- Top cover of the terminal box on a 400 V generator. Fitters take it off to reach the cable lugs.
- Datum: the upright plane through the shaft, the box's front face, and the seat on which the cover lies.
- The box is 380 mm long. Its right side plate ends 220 mm from the plane. The left one is thicker and ends at 223.5 mm. Both stop 2 mm below the seat.
- Front and rear wall have M6 threads under the seat, 14 mm in from each end of the box and 150 mm either side of the plane.
- Heads of the side plates' screws begin 43 mm below the seat.
- The parts beneath are live. No gap may lead to them, and the cover must be reliably earthed.
- It shakes with the engine, under a canopy that meets IP23.
- 150 a year.

The side plates stop short of the seat, so a flat cover would leave a 2 mm slit beside live terminals. I fold a 22 mm rim down on all four sides. It hangs 20.5 mm below the seat, covers the slit, and stays 22 mm above the side plates' screws. The rim also stiffens the sheet against the shaking.

The corners are closed too. Rims that end with their bends would stop 3 mm short of each corner, and a 2.1 mm slit, with a 3 mm square hole above it, would lead to the open 2 mm over the side plates. Below the bends, the front and rear rim therefore run on by 3 mm at each end and the side rims by 1.5 mm, so that they meet. The four corners are then welded shut from outside, top included, and dressed flush before coating.

The cover is 1.5 mm DC01, laser-cut and folded, which suits 150 a year without a press tool. It measures 447.5 × 384 mm outside.

It is not symmetrical. The rim's outer face is 222 mm from the shaft's plane on the right and 225.5 mm on the left. That gives 0.5 mm play on each side, although the left plate is thicker. The cover therefore goes on only one way round.

Four 6.6 mm holes take M6 screws with serrated flanges. The coating is masked round these holes, so the screws bite on bare steel and earth the cover.

CAD program (OpenSCAD, mm):

```openscad
// Box lid, built upside down: z = 0 is its top face and z points down, so the seat is at z = 1.5.
// x runs to the left from the shaft's plane, y to the rear; the box's front face is at y = 615.

$fn = 96;

SHEET = 1.5;
BOX_Z0 = 615;
BOX_Z1 = 995;
BOX_HALF = 220;
BOX_LID_SCREWS_X = [-150, 150];
BOX_SCREW_IN = 14;
GLAND_PLATE_T = 5;
BOX_SCREWS_Z = [BOX_Z0 + BOX_SCREW_IN, BOX_Z1 - BOX_SCREW_IN];
eps = 0.01;

// Holes through the sheet that lies at the points.
module pierce(d, points, reach = 7) {
    for (p = points)
        translate([p[0], p[1], -reach])
            cylinder(d = d, h = 2 * reach);
}

function arc(radius, z, from, to, steps = $fn / 4) =
    [for (i = [0 : steps])
        let (a = from + (to - from) * i / steps)
        [radius * cos(a), z + radius * sin(a)]];

// A bend and its flat leg. x points out of the sheet, z through it; the flange runs along -y.
module flange(length, depth, t, r) {
    rotate([90, 0, 0])
        linear_extrude(length)
            polygon(concat(
                [[-eps, 0]],
                arc(r + t, r + t, -90, 0),
                [[r + t, depth], [r, depth]],
                arc(r, r + t, 0, -90),
                [[-eps, t]]
            ));
}

// The space within the faces of two flanges at their corner. x and y point out of the sheet; lap reaches back into it.
module corner_space(radius, middle, depth, lap) {
    outline = concat(
        [[-lap, middle - radius]],
        arc(radius, middle, -90, 0),
        [[radius, depth], [-lap, depth]]
    );

    intersection_for(turn = [0, 90])
        rotate([90, 0, turn])
            linear_extrude(height = 2 * depth, center = true)
                polygon(outline);
}

// A corner as welded and dressed flush: the legs meet, and weld fills the notch between the bends.
module corner(depth, t, r) {
    difference() {
        corner_space(r + t, r + t, depth, eps);
        corner_space(r, r + t, depth + 1, 1);
    }
}

// A sheet with these outside limits, a flange of the given depth on each side, and closed corners.
module pan(x0, x1, y0, y1, depth, t = SHEET, r = SHEET) {
    back = r + t;
    w = x1 - x0 - 2 * back;
    h = y1 - y0 - 2 * back;

    translate([x0 + back, y0 + back, 0]) {
        cube([w, h, t]);
        translate([w, 0, 0]) rotate(-90) flange(w, depth, t, r);
        translate([w, h, 0]) flange(h, depth, t, r);
        translate([0, h, 0]) rotate(90) flange(w, depth, t, r);
        rotate(180) flange(h, depth, t, r);
        for (c = [[0, 0, 180], [w, 0, -90], [w, h, 0], [0, h, 90]])
            translate([c[0], c[1], 0]) rotate(c[2]) corner(depth, t, r);
    }
}

difference() {
    pan(-BOX_HALF - 2, BOX_HALF + GLAND_PLATE_T + 0.5, BOX_Z0 - 2, BOX_Z1 + 2, 22);
    pierce(6.6, [for (x = BOX_LID_SCREWS_X) for (z = BOX_SCREWS_Z) [x, z]]);
}
```
